- Holds the media of a throwaway filter for solder smoke; air flows downward through it at 20 m³/h.
- Outside format: 140 x 140 x 23 mm. It drops into a seat 141 mm square.
- Media, from below: fleece 0.5, carbon 7, fleece 0.5, pleats 10, loose mat 3 mm, all 135.2 mm square.
- Below: a foam gasket 6 mm wide under the outer edge, which needs 3 kPa to seal.
- Above: when the lid shuts, four ribs at 20 and 60 mm either side of the centreline press on the front and rear edges. Between the outer ribs and the side walls there is 18 mm of height over the frame.
- The user lifts it out by hand, without tools. Put in upside down, it must keep the lid from shutting.
- 8,000 a year for new units.

This is a shallow box that is thrown away with its media, so it gets one simple shape: injection moulded ABS, with no undercuts.

The side walls are about 2.2 mm thick, which is what the media leave inside 140 mm. Inner and outer faces taper together, so the thickness stays even. The media stack is 21 mm high, and with a 2 mm floor it ends flush with the rim.

The floor is a grid of 4 x 4 windows with 3 mm bars. It leaves about 77% of the media's area open. Round it runs a flat rim for the gasket, about 4.6 mm wide inside a 1.2 mm chamfer that leads the frame into its seat. At 3 kPa that takes about 7 N from the lid.

Two tabs, 24 mm wide and 10 mm high, rise from the side walls as grips. Upside down, the frame stands on them, several millimetres too high for the lid even when they sink into the gasket.

The part in build123d (millimetres):

```python
"""Filter frame."""

from math import radians, tan
from build123d import *

DRAFT = 1
FILTER = 140
FILTER_H = 23
FRAME_T = 2
FRAME_BAR = 3
MEDIA = 135.2
LEAD_IN, TAB_W, TAB_H = 1.2, 24, 10
SEAL_W = 6


def both_sides(shape):
    return [shape, shape.mirror(Plane.XZ)]


def pad(plane, w, h, r, depth, draft=DRAFT):
    """A rounded block that is w x h on the plane and narrows away from it."""
    less = abs(depth) * tan(radians(draft))
    with BuildPart() as part:
        for at, d in ((0, 0), (depth, less)):
            with BuildSketch(plane.offset(at)):
                RectangleRounded(w - 2 * d, h - 2 * d, r - d) if r else Rectangle(w - 2 * d, h - 2 * d)
        loft(ruled=True)
    return part.part


with BuildPart() as frame:
    add(pad(Plane.XY.offset(FILTER_H), FILTER, FILTER, 3, -FILTER_H, 0.6))
    chamfer(frame.edges().group_by(Axis.Z)[0], LEAD_IN)
    # pull tabs; upside down the cassette stands on them and the lid won't shut
    add(both_sides(pad(Plane((0, (FILTER - FRAME_T) / 2 - 0.1, FILTER_H)), TAB_W, FRAME_T - 0.2, 0.7, TAB_H, 0.6)))
    add(pad(Plane.XY.offset(FRAME_T), MEDIA, MEDIA, 1, FILTER_H, -0.6), mode=Mode.SUBTRACT)
    pitch = (FILTER - 2 * SEAL_W + FRAME_BAR) / 4
    with BuildSketch():
        with GridLocations(pitch, pitch, 4, 4):
            RectangleRounded(pitch - FRAME_BAR, pitch - FRAME_BAR, 2)
    extrude(amount=FRAME_T, mode=Mode.SUBTRACT)

result = frame.part
```
